The upper pivot of a small steel door, which hangs in a fixed frame and rests on a separate lower pivot. Datum: top face of the door's upper flange, on the hinge axis.

- The flange is 0.8 thick with a 4.2 hole. Below it the door is open to the inside, with 4.6 free around the axis.
- The frame has a 4.2 hole in 0.8 sheet, from 1.6 to 2.4 above the datum, and at least 15 free above that.
- Door and frame are painted after their holes are made; the sizes here are of bare metal.
- The part goes in from below with the door in place, and comes out again for service with hand tools.
- It guides only. The door's 8 N, 125 from the axis over 350 between pivots, gives about 3 N sideways.
- It turns through 122° at each opening, dry, indoors.
- 30,000 a year.

Three newtons ask nothing of a 4 mm pin, so fit and assembly decide the shape. The shank is 4.0, for holes opened to 4.4, and 8 long. It stands 6.8 above the flange and so passes right through the frame's sheet.

A head 5.8 across and 1.5 high stops it from below and fits the free space. Above the flange a groove, 3.2 in diameter and 0.65 wide, takes a standard E-clip. The groove starts 1.2 from the head: 0.8 for the sheet and 0.4 for its paint and play. The clip lies in the gap under the frame, where a thin screwdriver can push it off.

Cold heading forms the head in one blow from C10C wire, and the groove is rolled, so nothing is cut. A small chamfer eases the tip into both holes, and another breaks the lower rim of the head. Zinc of 8 microns protects it.

Paint decides both clearances. A usual powder coat of 60 to 80 microns narrows 4.2 holes to between 4.04 and 4.08, around a zinced shank of 4.02. The designers of the door and the frame are therefore asked to open their holes to 4.4, which leaves 4.24 to 4.28 under paint. The coat also thickens the flange to as much as 0.96. A groove 1.0 from the head would leave 0.04 of play there; at 1.2 it leaves 0.24. The model below doesn't include the holes.

The model, in build123d:

```python
"""Pivot pin, head down. z = 0 is the head's upper face, 1.2 below the brief's datum when the pin hangs on its clip."""

from build123d import *

T = 0.8  # the door's flange
PIN_D, PIN_L, PIN_HEAD_D, PIN_HEAD_H, PIN_CHAMFER = 4, 8, 5.8, 1.5, 0.3  # upper pivot
GROOVE_D, GROOVE_W, GROOVE_AT = 3.2, 0.65, T + 0.4  # for a DIN 6799 clip on top of the painted door
ON_BASE = (Align.CENTER, Align.CENTER, Align.MIN)
HANGING = (Align.CENTER, Align.CENTER, Align.MAX)


def washer(bore, outside, thickness):
    with BuildPart() as ring:
        Cylinder(outside / 2, thickness, align=ON_BASE)
        Hole(bore / 2)
    return ring.part


with BuildPart() as pin:
    Cylinder(PIN_HEAD_D / 2, PIN_HEAD_H, align=HANGING)
    Cylinder(PIN_D / 2, PIN_L, align=ON_BASE)
    ends = pin.edges().filter_by(GeomType.CIRCLE).sort_by(Axis.Z)
    chamfer([ends[0], ends[-1]], PIN_CHAMFER)
    with Locations((0, 0, GROOVE_AT)):
        add(washer(GROOVE_D, PIN_HEAD_D, GROOVE_W), mode=Mode.SUBTRACT)

result = pin.part
```
